Each of a gripper's two heads needs a top member from which four finger pivots hang.

Datum: the head's centre.
- A bridge runs 20 mm below, on spacers, with four M5 threads at 48 mm each way.
- An air valve on the bridge reaches up through this member's level. Seen from above it is a cross of 72 x 28 and 28 x 60 mm.
- The pivots lie on the diagonals, 103 mm out. Each hangs between two 3 mm lugs with 16 mm wide tenons, centred 6.5 mm each side of the diagonal.
- Gripping pushes each pair of lugs up with 190 N, and outward with 35 N at the pivot, 52 mm below this member.
- The arm's coupling, 68 mm across, stands 142.5 mm to one side. Over it the arm's flange, 88 mm across, begins 5 mm above this member's underside. The head also enters a carton 288 mm wide inside.
- The arm carries it, and hands come close.
- 40 a year.

It is a flat 3 mm plate of stainless 304, 210 mm square with its corners cut by 30 mm. Half of 210 is 105 mm, so it passes the arm's coupling with 3.5 mm to spare, and it leaves 39 mm a side in the carton. Its edge reaches 6.5 mm under the arm's flange, with 2 mm free above it.

Eight slots, 16.2 x 3.2 mm, take the lugs' tenons. They place the pivots without a fixture, and the lugs are then welded. About 16 mm of plate remains outside them.

The screws lie 68 mm out on each diagonal and the pivots 103 mm, so 190 N bends the plate over 35 mm: 6.7 N m. The outward 35 N, 52 mm below the plate, add 1.8 N m. If only 60 mm of its width takes part, these 8.5 N m give about 94 MPa, which 304 bears.

The middle opening follows the valve's cross with at least 4 mm of room, and takes weight off the arm. After laser cutting the plate is tumbled, since hands touch its edges.

The model, in build123d:

```python
"""Gripper plate."""

import math
from build123d import *

CLEAR = {2.5: 2.9, 3: 3.4, 4: 4.5, 5: 5.5, 6: 6.6, 8: 9, 10: 11, 12: 13.5}
UP = (Align.CENTER, Align.CENTER, Align.MIN)
DOWN = (Align.CENTER, Align.CENTER, Align.MAX)


def sin(degrees):
    return math.sin(math.radians(degrees))


def cos(degrees):
    return math.cos(math.radians(degrees))


def each(frame, places):
    return [frame * p for p in places]


def outline(points, plane=Plane.XY):
    """A sketch through corners (x, y) or (x, y, radius)."""
    with BuildSketch() as sketch:
        with BuildLine():
            Polyline(*[p[:2] for p in points], close=True)
        make_face()
        for x, y, r in (p for p in points if len(p) > 2 and p[2]):
            fillet(sketch.vertices().sort_by_distance((x, y, 0))[0], r)
    return plane * sketch.sketch


def plate(points, thickness, plane=Plane.XY, mode=Mode.ADD):
    extrude(outline(points, plane), amount=thickness, dir=plane.z_dir, mode=mode)


def cut_through(places, d, depth):
    """Plain holes that go down from each place."""
    with Locations(*places):
        Cylinder(d / 2, depth, align=DOWN, mode=Mode.SUBTRACT)


HEAD = 210
HEAD_CORNER = 30
HEAD_T = 3
HEAD_SCREW = 48
CRANK_R = 103
CRANK_T = 8
CRANK_LUG_T = 3
CRANK_PLAY = 1
TENON = 16
HEAD_SCREWS = [Pos(x * HEAD_SCREW, y * HEAD_SCREW, 0) for x in (-1, 1) for y in (-1, 1)]
CORNERS = [Rot(0, 0, 45 + 90 * k) for k in range(4)]
LUG_Y = CRANK_T / 2 + CRANK_PLAY

a, b = HEAD / 2, HEAD / 2 - HEAD_CORNER
with BuildPart() as head:
    plate([(x * cos(t) - y * sin(t), x * sin(t) + y * cos(t), 5) for t in range(0, 360, 90) for x, y in ((a, -b), (a, b))], HEAD_T)
    plate([(-32, -42, 4), (32, -42, 4), (32, -18, 3), (42, -18, 3), (42, 18, 3), (32, 18, 3), (32, 42, 4), (-32, 42, 4), (-32, 18, 3), (-42, 18, 3), (-42, -18, 3), (-32, -18, 3)], HEAD_T, mode=Mode.SUBTRACT)
    cut_through(each(Pos(0, 0, HEAD_T), HEAD_SCREWS), CLEAR[5], HEAD_T)
    with Locations(*[c * Pos(CRANK_R, s * (LUG_Y + CRANK_LUG_T / 2), 0) for c in CORNERS for s in (-1, 1)]):
        Box(TENON + 0.2, CRANK_LUG_T + 0.2, HEAD_T, align=UP, mode=Mode.SUBTRACT)

result = head.part
```
